Design the wheel that a small pinion drives in the middle stage of a robot's tilt gearing. The pinion has 14 teeth of module 2, a 25° pressure angle and a profile shift of +0.35, and it runs 90 mm away. From the shoulder of the lower bearing, the pinion's teeth reach from 0 to 31 mm. The wheel's own shaft has a 9 mm bore and offers a seat of 38.08 mm from 0 to 23 mm, where a larger shoulder ends it, with a key seat 10 mm wide and 5 mm deep for a key 8 mm high. Fixed posts come within 79 mm of the wheel's axis. It must pass 391 N m at peak and 520 N m in an emergency stop, in both directions and without working loose, in oil. We need 800 a year.

Ninety millimetres between centres at module 2 means 90 teeth in all, so the wheel gets 76, with a shift of -0.35 to match the pinion. It is 154.6 over the tips and clears the posts by 1.7.

I use the seat almost fully: 22 wide against the upper shoulder, which leaves 1 to the bearing's inner ring. At the peak the teeth carry 391 / 0.076 = 5.1 kN, so the wheel is 16MnCr5, hobbed and case-hardened. It is cut thin by 0.075 % of its diameter, which the quench adds.

A key alone would be hammered by the reversals. The bore is 38.00, so the wheel is shrunk on with 0.08 of interference. That gives about 195 MPa over 2,300 mm², and at a friction of 0.1 it holds roughly 850 N m, well above the 520. Heat alone would take some 270 °C to slip the wheel on, and soften its teeth. So the wheel is warmed to 170 °C, which opens the bore by 0.065, and the shaft is chilled in liquid nitrogen, which takes 0.07 off its seat. The keyway stays as a second hold. The disc is solid, with no web to distort in hardening.

The model, in CadQuery:

```python
"""Second wheel. Shrunk on: its seat holds 850 N m by friction alone, against 520 from the brake.

The brief's zero, the shoulder of the lower bearing, lies at z = -184."""

from math import acos, cos, pi, radians, sin, tan
import cadquery as cq

LEAD_IN = 0.5
SECOND_MESH = (2, 14, 76, 0.35)
PRESSURE_ANGLE = {1: 20, 2: 25, 3: 25}  # by module
BACKLASH = {1: 0.06, 2: 0.04, 3: 0.04}
SECOND_TEETH_Z = (-183, -161)
SECOND_SEAT_D = 38
SECOND_KEY = (10, 8, 5, 22)


def tip_radius(module, teeth, shift=0):
    return module * (teeth / 2 + 1 + shift)


def toothed(plane, module, teeth, shift=0):
    """A spur gear's involute outline, with a tooth on +x; it bears half of the mesh's play."""
    angle = radians(PRESSURE_ANGLE[module])
    base, tip, root = module * teeth / 2 * cos(angle), tip_radius(module, teeth, shift), module * (teeth / 2 - 1.25 + shift)

    def half_tooth(r):
        roll = acos(base / r)
        return (pi / 2 + 2 * shift * tan(angle) - BACKLASH[module] / 2 / module) / teeth + tan(angle) - angle - tan(roll) + roll

    def spot(r, a):
        return r * cos(a), r * sin(a)

    radii = [root + (tip - root) * (k / 5) ** 1.5 for k in range(6)]
    outline = plane.moveTo(*spot(root, -half_tooth(root)))
    for k in range(teeth):
        middle = 2 * pi * k / teeth
        rising = [spot(r, middle - half_tooth(r)) for r in radii]
        falling = [spot(r, middle + half_tooth(r)) for r in reversed(radii)]
        outline = (
            outline.spline(rising[1:], includeCurrent=True)
            .threePointArc(spot(tip, middle), falling[0])
            .spline(falling[1:], includeCurrent=True)
            .threePointArc(spot(root, middle + pi / teeth), spot(root, middle + 2 * pi / teeth - half_tooth(root)))
        )
    return outline.close()


def keyway_depth(d, key):
    """From the axis to the floor of a hub's keyway, DIN 6885."""
    return d / 2 + key[1] - key[2] + 0.3


def keyed_bore(body, d, key, low, high):
    """Cuts a bore with a chamfer at both mouths, and its keyway on +x."""
    bore = (
        cq.Workplane("XZ")
        .polyline([
            (0, low),
            (d / 2 + LEAD_IN, low),
            (d / 2, low + LEAD_IN),
            (d / 2, high - LEAD_IN),
            (d / 2 + LEAD_IN, high),
            (0, high),
        ])
        .close()
        .revolve(360, (0, 0), (0, 1))
    )
    keyway = cq.Workplane("XY", origin=(0, 0, low)).box(
        keyway_depth(d, key), key[0], high - low, centered=(False, True, False)
    )
    return body.cut(bore).cut(keyway)


low, high = SECOND_TEETH_Z
wheel = toothed(
    cq.Workplane("XY", origin=(0, 0, low)), SECOND_MESH[0], SECOND_MESH[2], -SECOND_MESH[3]
).extrude(high - low)
wheel = keyed_bore(wheel, SECOND_SEAT_D, SECOND_KEY, low, high)

result = wheel
```
